The wrist body of a small robot joins the pitch drive to the tool drive and holds the greased mitre gears between them.

Datum: the wrist centre, with y along the pitch axis and z toward the tool.
- Pitch reducer: its output face is at y = 9.5, 34 mm across, with M2.5 threads and a 2 mm pin on a 26 mm circle.
- Tool reducer: 54 mm case seating at z = 40.5, with four M3 threads on a 47 mm circle and a 20 mm boss that reaches back to z = 38. A turning flange starts at z = 60.
- The tool reducer's 6 mm shaft runs in a 15 mm bearing at z = 21 to 26.
- The mitre gears are 17.1 mm across and lie 5.5 to 16 mm from the wrist centre, one on that shaft and one on the pitch axis toward the cap.
- A cap with a 36 mm spigot closes the gears at y = −12, on four M2.5 screws.
- Fork parts stand at y = ±12.5 round the pitch axis, to 30 mm radius; beyond that, at ±31.
- Load: 200 N, at z = 125 and 40 mm off the tool axis.
- 1,200 a year.

Two round shapes at right angles fill the room: a disc 24 mm thick on the pitch axis, and a head 60 mm across toward the tool, with a neck between. The head clears the fork by 1 mm on each side and leaves 3 mm of wall round the 54 mm reducer.

Milling this outside from solid would take long, so it is sand cast in A356, and only the disc's two faces, the head's end, the seats, bores and screw holes are machined. The disc's faces run 0.5 mm from the fork parts, which is too close for a sand-cast face. Tumbling and paint follow.

The gear room is a 36 mm bore from the cap's side. It stops at y = 6.5, which leaves a 3 mm web for the pitch reducer. The gear on the tool shaft reaches y = 8.6, so the web has a 21 mm opening for it. Eight screws go through that web; the two output threads nearest the tool shaft stay unused. At 200 N the joint sees 200 × 0.131 = 26 N m.

The tool reducer is screwed on from behind, through four counterbored holes. An M5 hole at the back lets grease be topped up.

CAD program (OpenSCAD, mm):

```openscad
// Wrist housing.

$fn = 96;
eps = 0.01;

HAND = 65;
CENTRE = [0, 0];
DRAFT = 1;
LEAD_IN = 0.5;
BEARING_GRIP = 0.01;
DOT = 2;  // zero marks: the dots on two links stand side by side when their joint is at 0
DOT_DEPTH = 1;

// M2.5 and M3 screws
M25_PITCH = 0.45;
M25_TAP_DRILL = 2.05;
M25_CLEAR = 2.9;
M3_CLEAR = 3.4;

RUNNING_GAP = 0.5;
FLAT_D = 54;
FLAT_LENGTH = 19.5;
FLAT_OUT_D = 34;
FLAT_BOSS = 20;
FLAT_BOSS_H = 2.5;
FLAT_REGISTER = 2.5;
FLAT_OUT_BOLTS = 26;
FLAT_DOWEL_ANGLE = -54;
FLAT_DOWEL_D = 2;
SMALL_BEARING = [6, 15, 5];
WRIST_D = 60;
WRIST_HALF = 12;
NECK = 20;
HEAD_ROOT = 35;
TOOL_T = 5;
J5_OUT = WRIST_HALF - FLAT_REGISTER;
J6_OUT = HAND - TOOL_T;
J6_SEAT_Z = J6_OUT - FLAT_LENGTH;
HEAD_TOP = J6_OUT - 0.7;
HEAD_FLOOR = J6_SEAT_Z - FLAT_BOSS_H - RUNNING_GAP;

// An outline that runs anticlockwise round circles [x, z, radius]; a negative radius is a hollow.
WRIST_SIDE = [
    [0, 0, WRIST_D / 2],
    [NECK + 3, 24.5, -3],
    [NECK - 2, HEAD_ROOT + 3, 2],
    [2 - NECK, HEAD_ROOT + 3, 2],
    [-NECK - 3, 24.5, -3]
];

MARK_WIDTH = 2;  // the zero mark of J6
MARK_LENGTH = 7;
MARK_DEPTH = 0.6;

function polar(radius, angle) = radius * [cos(angle), sin(angle)];

function bolt_circle(d, count, first = 0) =
    [for (k = [0 : count - 1]) polar(d / 2, first + 360 * k / count)];

function taper(length) = abs(length) * tan(DRAFT);

function positive(angle) = (angle % 360 + 360) % 360;

// Direction of the outward normal on the line from circle p to circle q.
function way(p, q) =
    atan2(q[1] - p[1], q[0] - p[0])
    - acos((p[2] - q[2]) / norm([q[0] - p[0], q[1] - p[1]]));

// Points of the outline round the circles, grown outwards.
function outline(circles, grow = 0) =
    let (n = len(circles))
    [for (k = [0 : n - 1])
        let (
            c = circles[k],
            start = way(circles[(k + n - 1) % n], c),
            sweep = positive(way(c, circles[(k + 1) % n]) - start) - (c[2] < 0 ? 360 : 0),
            steps = max(4, round(abs(sweep) / 2))
        )
        for (i = [0 : steps])
            [c[0], c[1]] + polar(c[2] + grow, start + sweep * i / steps)];

// Drafted both ways from a parting at y = 0.
module parted(circles, half) {
    face = outline(circles);
    middle = outline(circles, taper(half));
    n = len(face);
    polyhedron(
        points = concat(
            [for (p = face) [p[0], -half, p[1]]],
            [for (p = middle) [p[0], 0, p[1]]],
            [for (p = face) [p[0], half, p[1]]]
        ),
        faces = concat(
            [[for (i = [n - 1 : -1 : 0]) i]],
            [for (j = [0, n], i = [0 : n - 1])
                [j + i, j + (i + 1) % n, j + n + (i + 1) % n]],
            [for (j = [0, n], i = [0 : n - 1])
                [j + i, j + n + (i + 1) % n, j + n + i]],
            [[for (i = [0 : n - 1]) 2 * n + i]]
        )
    );
}

// Places on a side of the part, with z out of the face.
module on_y(level, spots = [CENTRE], way = 1) {
    for (s = spots)
        translate([s[0], level, s[1]]) rotate([-90 * way, 0, 0]) children();
}

module on_z(level, spots = [CENTRE], way = 1) {
    for (s = spots)
        translate([s[0], s[1], level]) rotate([way > 0 ? 0 : 180, 0, 0]) children();
}

// Holes go down from z = 0.
module bore(d, depth, through = false) {
    bottom = depth + (through ? eps : 0);
    translate([0, 0, -bottom]) cylinder(d = d, h = bottom + eps);
}

// A bored fit with a lead-in.
module seat(d, depth) {
    rotate_extrude()
        polygon([
            [0, eps],
            [d / 2 + LEAD_IN + eps, eps],
            [d / 2, -LEAD_IN],
            [d / 2, -depth],
            [0, -depth]
        ]);
}

module wrist_skin() {
    difference() {
        translate([0, 0, HEAD_ROOT - 1])
            cylinder(d = WRIST_D, h = HEAD_TOP - HEAD_ROOT + 1, $fn = 192);
        // drafted underside of the head
        rotate([90, 0, 90])
            linear_extrude(height = 80, center = true)
                polygon([
                    [-40, 0],
                    [40, 0],
                    [40, HEAD_ROOT],
                    [0, HEAD_ROOT - taper(40)],
                    [-40, HEAD_ROOT]
                ]);
    }
    parted(WRIST_SIDE, WRIST_HALF);
}

module wrist() {
    difference() {
        wrist_skin();

        // zero mark of J6
        hull()
            for (z = [HEAD_TOP - MARK_LENGTH, HEAD_TOP + 1])
                translate([0, MARK_DEPTH - WRIST_D / 2, z])
                    rotate([90, 0, 0])
                        cylinder(d = MARK_WIDTH, h = WRIST_D / 2);

        // gear room
        on_y(-WRIST_HALF, way = -1)
            seat(36, WRIST_HALF + J5_OUT - 3, $fn = 192);

        // cap screws
        on_y(-WRIST_HALF, bolt_circle(43, 4, 45), way = -1) {
            bore(2.5, 6);
            bore(M25_TAP_DRILL, 6 + 2 * M25_PITCH);
        }

        // pitch seat
        on_y(WRIST_HALF) seat(FLAT_OUT_D, FLAT_REGISTER, $fn = 192);
        on_y(J5_OUT) bore(21, 3, through = true);

        // pitch holes and pin
        on_y(J5_OUT, [for (s = bolt_circle(FLAT_OUT_BOLTS, 10)) if (s[1] < 10) s])
            bore(M25_CLEAR, 3, through = true);
        on_y(J5_OUT, bolt_circle(FLAT_OUT_BOLTS, 1, FLAT_DOWEL_ANGLE))
            bore(FLAT_DOWEL_D, 3, through = true);

        // head bores
        on_z(HEAD_TOP) seat(FLAT_D, HEAD_TOP - J6_SEAT_Z, $fn = 192);
        on_z(J6_SEAT_Z) bore(FLAT_BOSS + 1, J6_SEAT_Z - HEAD_FLOOR);
        on_z(HEAD_FLOOR) bore(10.5, 21.5, through = true);
        on_z(HEAD_FLOOR) seat(SMALL_BEARING[1] - BEARING_GRIP, 16.5);

        // head holes
        on_z(HEAD_ROOT - 1, bolt_circle(47, 4, 45), way = -1) {
            bore(M3_CLEAR, J6_SEAT_Z - HEAD_ROOT + 1, through = true);
            bore(6, 3.5);
        }

        // grease plug: the gear room holds 6 g of lithium grease for the mitre gears, topped up here
        on_z(-WRIST_D / 2 - 0.3, [[0, -2]], way = -1)
            bore(5, 12.8, through = true);

        // zero mark of J5
        translate([-WRIST_D / 2 - 0.1, WRIST_HALF - 3, 0])
            rotate([0, -90, 0])
                bore(DOT, DOT_DEPTH);
    }
}

wrist();
```
